Under the rear of a mopping robot hangs a flat water tank, and under that a wet cloth. This part carries the cloth and spreads the water over it.

Datum: middle of the wheel axle, on the floor; y rearward.
- Tank: flat underside 8.2 mm up, front edge at y 42.5, outer radius 160 mm. Pilot holes for 2.2 mm tapping screws at (±112, 70) and (±36, 130).
- Metered water drips from the tank at (-46, 98).
- Cloth: 3 mm thick when pressed, lying on the floor, with a loop back.
- Three hook tapes, 120 x 18 x 0.8 mm, hold it.
- The cloth must wet evenly across its width and not peel when driven forward.
- Someone leaning on the robot's rear can put 150 N on the plate, spread out.
- 100,000 a year.

Even wetting is the hard part, since the water arrives off to one side. A single trough would feed the nearest hole first. I lead the water to the centreline in a channel 1.6 mm wide, then fork it twice, so each of the four 1 mm holes lies at the end of an equally long path. The holes are 66 mm apart at y 75. The tank's underside closes the channels from above.

The plate is moulded in ABS, 5.2 mm high in all: a 2.6 mm floor, with the rim and channel walls rising to the tank. Spread over the plate, 150 N is only about 7 kPa. Its sides lean in by 12° toward the cloth.

The tapes lie in 0.8 mm recesses, flush with the underside. Two sit side by side at the leading edge, where the floor tries to peel the cloth, and one at the rear. Screw heads are sunk so they do not press through the cloth.

The part in FreeCAD (millimetres):

```python
"""Mop plate."""

from math import atan2, cos, pi, radians, sin, sqrt, tan

import FreeCAD as App
import Part
from FreeCAD import Vector

THIN = 1.8
DRAFT = 1.0
COVE = 1.0
SIDES = (1, -1)  # left, right
SMALL = {"d": 2.2, "pilot": 1.75, "clear": 2.5, "boss": 4.6, "head": 4.2, "high": 1.8}
TANK_FRONT = 42.5
TANK_Z = (8.2, 21.8)
MOP_R, MOP_WALL, CLOTH_T, TAPE_T = 147.0, 2.6, 3.0, 0.8
MOP_SCREWS = [(s * x, y) for s in SIDES for x, y in ((112, 70), (36, 130))]
NOZZLE = (-46.0, 98.0)


def block(x0, x1, y0, y1, z0, z1):
    return Part.makeBox(x1 - x0, y1 - y0, z1 - z0, Vector(x0, y0, z0))


def posts(points, d, z0, z1, draft=0):
    """Round bosses or cored holes, d across at level z0 and narrowing toward z1."""
    h = z1 - z0
    if draft:
        return [Part.makeCone(d / 2, d / 2 - h * tan(radians(draft)), h, Vector(x, y, z0)) for x, y in points]
    return [Part.makeCylinder(d / 2, h, Vector(x, y, z0)) for x, y in points]


def mop_plan(r, front, corner, z):
    """A straight front and a round back about the origin, joined by rounded corners."""
    y = front + corner
    x = sqrt((r - corner)**2 - y**2)
    k = r / (r - corner)  # from a corner's centre out to where it meets the back
    middle = (atan2(y, x) - pi / 2) / 2
    mx, my = x + corner * cos(middle), y + corner * sin(middle)
    edges = [
        Part.LineSegment(Vector(-x, front, z), Vector(x, front, z)),
        Part.Arc(Vector(x, front, z), Vector(mx, my, z), Vector(k * x, k * y, z)),
        Part.Arc(Vector(k * x, k * y, z), Vector(0, r, z), Vector(-k * x, k * y, z)),
        Part.Arc(Vector(-k * x, k * y, z), Vector(-mx, my, z), Vector(-x, front, z)),
    ]
    return Part.Wire([e.toShape() for e in edges])


def mop_slab(r, front, corner, z0, z1, draft):
    """The mop plan at level z0, narrowing by the draft toward z1."""
    d = abs(z1 - z0) * tan(radians(draft))
    return Part.makeLoft([mop_plan(r, front, corner, z0), mop_plan(r - d, front + d, corner - d, z1)], True, True)


TAPE = (120.0, 18.0)
TAPES = [(62, 54.5), (-62, 54.5), (0, 114)]  # two hold the leading edge
FORK_Y, DRIP_Y, DRIP_PITCH = 86.0, 75.0, 66.0
CHANNELS = [(NOZZLE, (0, NOZZLE[1])), ((0, NOZZLE[1]), (0, FORK_Y)), ((-DRIP_PITCH, FORK_Y), (DRIP_PITCH, FORK_Y))]
CHANNELS += [way for s in SIDES for way in (((s * DRIP_PITCH, FORK_Y), (s * DRIP_PITCH, DRIP_Y)), ((s * DRIP_PITCH / 2, DRIP_Y), (s * DRIP_PITCH * 1.5, DRIP_Y)))]
DRIPS = [(DRIP_PITCH * (k - 1.5), DRIP_Y) for k in range(4)]

top, floor = TANK_Z[0], CLOTH_T + MOP_WALL
plate = mop_slab(MOP_R, TANK_FRONT + 1, 14, top, CLOTH_T, 12)
hollow = mop_slab(MOP_R - 2.2, TANK_FRONT + 3.2, 11.8, top, floor, 12)
hollow = hollow.makeFillet(COVE, [e for e in hollow.Edges if e.CenterOfMass.z < floor + 0.01])
plate = plate.cut(hollow)
plate = plate.fuse(posts(MOP_SCREWS, 8, floor, top, DRAFT)).removeSplitter()
plate = plate.cut(posts(MOP_SCREWS, 4.8, CLOTH_T, top - THIN, DRAFT))
plate = plate.cut(posts(MOP_SCREWS, SMALL["clear"], CLOTH_T, top))

tape_x, tape_y = TAPE[0] / 2 + 0.3, TAPE[1] / 2 + 0.3
plate = plate.cut([block(x - tape_x, x + tape_x, y - tape_y, y + tape_y, CLOTH_T, CLOTH_T + TAPE_T) for x, y in TAPES])


def channels(wall):
    """The nozzle's socket and the channels to the drips, grown by the wall."""
    shapes = posts([NOZZLE], 5.8 + 2 * wall, floor, top)
    r = 0.8 + wall
    for (x0, y0), (x1, y1) in CHANNELS:
        shapes.append(block(min(x0, x1) - r, max(x0, x1) + r, min(y0, y1) - r, max(y0, y1) + r, floor, top))
    return shapes[0].multiFuse(shapes[1:]).removeSplitter()


plate = plate.fuse(channels(1.3)).removeSplitter()
plate = plate.cut(channels(0))
plate = plate.cut(posts(DRIPS, 1, CLOTH_T, floor))

result = plate.removeSplitter()
Part.show(result)
```
